Under the bench deck a steel tray carries cables past the water hoses. It hangs from two aluminium beams, by one hanger each. Datum: the beam's underside, on the hanger's axis.

Above it, the beam has a slot 8.2 mm wide and 14 deep, with an M6 nut whose thread lies between 1 and 8.3 mm up. The tray's floor is 216 mm below, 1.5 mm thick, and takes an M6x12 screw from underneath. The tray's front wall stands 9.5 mm from the axis. The hanger goes in before the tray and can be gripped only from the side.

Tray and contents weigh an estimated 10 kg, and the busier hanger takes half, 50 N. The tray's right end is fixed to the rack, which takes side forces. With two in each machine we need 24 a year.

A plain rod with a shoulder at each end sets the tray's height without any adjusting. I turn it from 14 mm bright bar in 303 stainless steel, which cuts freely and needs no coating beside water hoses. It measures 216 mm between shoulders.

The upper end is an M6 stud 10 mm long. It passes right through the nut and stops 4 mm short of the slot's floor. The 14 mm shoulder bears 2.9 mm wide on each lip of the slot and stays 2.5 mm clear of the tray's wall. The weakest place is the 4.4 mm relief behind the thread: 50 / (π/4 × 4.4²) = 3.3 MPa.

The lower end is tapped M6, 15 deep, and takes the 10.5 mm of screw that come through the tray. A round bar offers no grip for a spanner, so a 4 mm cross hole, 20 mm below the upper shoulder, takes a tommy bar.

The model, in FreeCAD:

```python
"""Tray hanger. The origin is the middle of its lower end, on the tray's floor, 216 mm below the beam's underside; z points up."""

import FreeCAD as App
import Part
from FreeCAD import Vector

LEFT = Vector(-1, 0, 0)
UP = Vector(0, 0, 1)

COARSE = {3: 0.5, 4: 0.7, 5: 0.8, 6: 1, 8: 1.25, 10: 1.5, 12: 1.75}
CELL = 45
DECK_Z = 1091
DECK_T = 8
RAIL_TOP = DECK_Z - DECK_T
LADDER_Z = 822
LADDER_DROP = RAIL_TOP - CELL - LADDER_Z


def stud(d, pitch, length, at):
    """A threaded end on a shoulder, with its relief and chamfer."""
    tooth, relief = round(0.75 * pitch, 1), 2 * pitch
    outline = [(0, 0), (d / 2 - tooth, 0), (d / 2 - tooth, relief), (d / 2, relief), (d / 2, length - tooth), (d / 2 - tooth, length), (0, length)]
    return turned(outline, at)


def turned(outline, at):
    """An outline of (r, z), revolved about the upright axis through at."""
    points = [at + Vector(r, 0, z) for r, z in outline]
    half = Part.Face(Part.makePolygon(points + points[:1]))
    return half.revolve(at, UP, 360)


def make_tray_hanger():
    piece = Part.makeCylinder(14 / 2, LADDER_DROP)
    piece = piece.fuse(stud(6, COARSE[6], 10, Vector(0, 0, LADDER_DROP)))
    piece = piece.cut(Part.makeCylinder(6 / 2, 15))
    # for a tommy bar
    piece = piece.cut(Part.makeCylinder(4 / 2, 16, Vector(8, 0, LADDER_DROP - 20), LEFT))
    return piece.removeSplitter()


result = make_tray_hanger()
Part.show(result)
```
